People around the robot read its state from a line of coloured light that runs right round it, just under the deck. Design the piece that turns single LEDs into an even line, with no dark spot from any side.

The deck is 600 × 450 mm, with ends of R300 about its middle and corners of R90; distances here count from that outline. The shell below offers a flat ledge from 4 to 14 mm inside the outline. The deck's underside is 11.6 mm above the ledge and sags a little under load, so keep at least 1 mm free. The LEDs come on a flexible strip, 1703 mm long, 8 mm wide and 2 mm thick, shining outward, whose ends face each other at the rear; a rim stands 17 mm inside the outline. It carries no load, but gets wiped and knocked. 50 a year.

A bent strip or an extrusion would leave a joint, and a joint shows as a dark line. So I cut the whole ring in one piece by laser from opal acrylic. The cut edge, which comes out smooth, is the face that people see. The laser leaves stress in it, and a wipe with alcohol would then craze it, so the ring is annealed at 80 °C for four hours and cooled slowly before it is glued.

The ring is 10 mm high. With a thin glue line it leaves 1.5 mm under the deck, and it covers the full 8 mm of the LED strip. Cast sheet of 10 mm may be up to 1.4 mm thicker, though, which would leave next to nothing under the deck. So gauge the sheet, and cut only from one of 10.5 mm at most, which leaves 1 mm. It reaches from 1 mm outside the deck's outline to 13.5 mm inside, so the light crosses 14.5 mm of opal and spreads before it leaves. Some 9.5 mm of that width rests on the flat ledge and is glued there. The strip sticks to the upright inner face, with 1.4 mm left to the rim behind it. The strip's length sets how far in that face lies. On a ring that reached only 11 mm inside, the way round would be 1719 mm, and the strip's ends would stay 16 mm apart at the rear. That is wider than the opal is deep, and would show as a dark spot. At 13.5 mm the way round is 1704 mm, and the ends meet within 1 mm. Standing 1 mm proud of the deck, the line also shows from above.

The model, in FreeCAD:

```python
"""Light diffuser."""

import math

import FreeCAD as App
import Part
from FreeCAD import Vector

HALF_WIDTH, END_R, CORNER_R = 225, 300, 90
DIFFUSER_H, DIFFUSER_OUT, DIFFUSER_IN = 10, 1, -13.5  # offsets from the deck's outline; at the inner one the LED strip's ends meet


def plan(out=0):
    """The deck's outline, offset by out: two straight sides, and ends that are arcs about the middle."""
    w, end_r, corner_r = HALF_WIDTH + out, END_R + out, CORNER_R + out
    # each corner's arc touches the straight side and, from within, the end's arc
    cx = w - corner_r
    cy = math.sqrt((end_r - corner_r) ** 2 - cx ** 2)
    a = math.atan2(cy, cx)
    tx, ty = end_r * math.cos(a), end_r * math.sin(a)
    mx, my = cx + corner_r * math.cos(a / 2), cy + corner_r * math.sin(a / 2)

    half = [
        Part.LineSegment(Vector(w, -cy, 0), Vector(w, cy, 0)).toShape(),
        Part.Arc(Vector(w, cy, 0), Vector(mx, my, 0), Vector(tx, ty, 0)).toShape(),
        Part.Arc(Vector(tx, ty, 0), Vector(0, end_r, 0), Vector(-tx, ty, 0)).toShape(),
        Part.Arc(Vector(-tx, ty, 0), Vector(-mx, my, 0), Vector(-w, cy, 0)).toShape(),
    ]
    other_half = [e.rotated(Vector(0, 0, 0), Vector(0, 0, 1), 180) for e in half]
    return Part.Face(Part.Wire(half + other_half))


outer = DIFFUSER_OUT
inner = DIFFUSER_IN
z = 0
height = DIFFUSER_H

ring = plan(outer).extrude(Vector(0, 0, height)).cut(plan(inner).extrude(Vector(0, 0, height)))
ring.translate(Vector(0, 0, z))

result = ring
Part.show(result)
```
